This rail runs inside one 574 mm edge of a glazed door, 502 mm high and 33 mm deep. It carries the seal there and frames the glass. Datum: x from the hinge edge, y inward from the 574 mm edge, z from the front face.

The door's pan is 1 mm sheet, with 18 mm lips at z = 33 along the hinge and latch edges only. The seal lies at y = 2 to 16 and needs a bed level with those lips. The pane's edge is at y = 66. On half the doors the rail is at the bottom, and the 1.9 kg pane stands on it through two blocks 2 mm thick, at x = 164.5 and 369.5.

A glass retainer with a 1 mm foot lies at z = 22, held by M4 screws at x = 117, 267 and 417, y = 56. Two upright channels end at y = 64. Isopropanol is used for wiping. Quantity: 2,400 a year.

Three bends in one strip of 1 mm stainless 304 do all the jobs. A lip at z = 33 continues the seal's bed, a step drops to a flat at z = 22 for the retainer, and a leg runs down to the door's skin at y = 64. The leg leaves the 2 mm that the setting blocks need and carries the pane's 19 N.

The strip is 537.7 mm long, so it drops between the pan's lips with 0.15 mm at each end. The 11 mm step sinks the retainer and its screw heads well below the seal's bed.

Plain 1 mm sheet would hold only 1.4 turns of M4. Each screw therefore gets a collar drawn 1.1 mm deeper, which makes 2.1 mm, or three turns. The collars stand 3.5 mm from the leg's bend, so folding doesn't distort them.

A turret punch draws and taps the collars in the flat strip, and the press brake follows.

CAD program (FreeCAD, mm):

```python
"""Opposite door rail.

The result's axes differ from the brief's datum: x = 0 lies 267 mm from the hinge edge and x runs toward that edge;
y = 0 lies 64 mm from the door's 574 mm edge and y runs toward that edge. z is the same.
"""

import FreeCAD as App
import Part
from FreeCAD import Vector

SKIN = 1
CORNER_GAP = 0.15
DOOR_W = 574
DOOR_H = 502
DOOR_T = 33
LIP = 18
WINDOW_X = 267
PANE_H = 370
PANE_ROOM = 2
COLLAR_H = 1.1
LINER_Z, LINER_IN = 22, LIP + CORNER_GAP
RAIL_W = DOOR_H / 2 - LINER_IN - PANE_H / 2 - PANE_ROOM
RETAINER_W = 18
RETAINER_PITCH = 150
X = Vector(1, 0, 0)


def folded(corners, t, length, shift):
    """A bent strip along X, centred on x = shift. The sheet lies left of the corners; inside radii are t."""
    right = [Vector(shift, y, z) for y, z in corners]
    normals = [X.cross(b - a).normalize() for a, b in zip(right, right[1:])]
    left = [p + (m + n) * (t / (1 + m.dot(n))) for p, m, n in zip(right, normals[:1] + normals, normals + normals[-1:])]
    section = Part.Face(Part.makePolygon(right + left[::-1] + right[:1]))
    section.translate(X * (-length / 2))
    strip = section.extrude(X * length)

    inner, outer = [], []
    for k in range(1, len(right) - 1):
        turns_left = normals[k - 1].cross(normals[k]).x > 0
        inner.append(left[k] if turns_left else right[k])
        outer.append(right[k] if turns_left else left[k])
    for points, r in ((inner, t), (outer, 2 * t)):
        edges = [e for e in strip.Edges if any((e.CenterOfMass - p).Length < 1e-3 for p in points)]
        strip = strip.makeFillet(r, edges)
    return strip


def rod(d, x, y, z0, z1):
    return Part.makeCylinder(d / 2, z1 - z0, Vector(x, y, z0))


RETAINER_SCREWS = [(k * RETAINER_PITCH, RETAINER_W / 2 + SKIN) for k in (-1, 0, 1)]
COLLARS = [(x, y - PANE_ROOM) for x, y in RETAINER_SCREWS]


def liner(outer_leg, length, shift=0.0):
    """A channel of the door's inner frame, with its edge toward the pane on y = 0."""
    channel = folded([*outer_leg, (outer_leg[-1][0], LINER_Z), (0, LINER_Z), (0, SKIN)], SKIN, length, shift)
    z0 = LINER_Z - SKIN - COLLAR_H
    channel = channel.multiFuse([rod(4 + SKIN, x, y, z0, LINER_Z) for x, y in COLLARS]).removeSplitter()
    for x, y in COLLARS:
        channel = channel.cut(rod(4, x, y, z0 - 1, LINER_Z + 1))
    return channel


def make_door_rail():
    lip = [(RAIL_W + LINER_IN - SKIN, DOOR_T), (RAIL_W, DOOR_T)]  # carries the gasket between the pan's lips
    return liner(lip, DOOR_W - 2 * LINER_IN, DOOR_W / 2 - WINDOW_X)


result = make_door_rail().mirror(Vector(0, 0, 0), X)
Part.show(result)
```
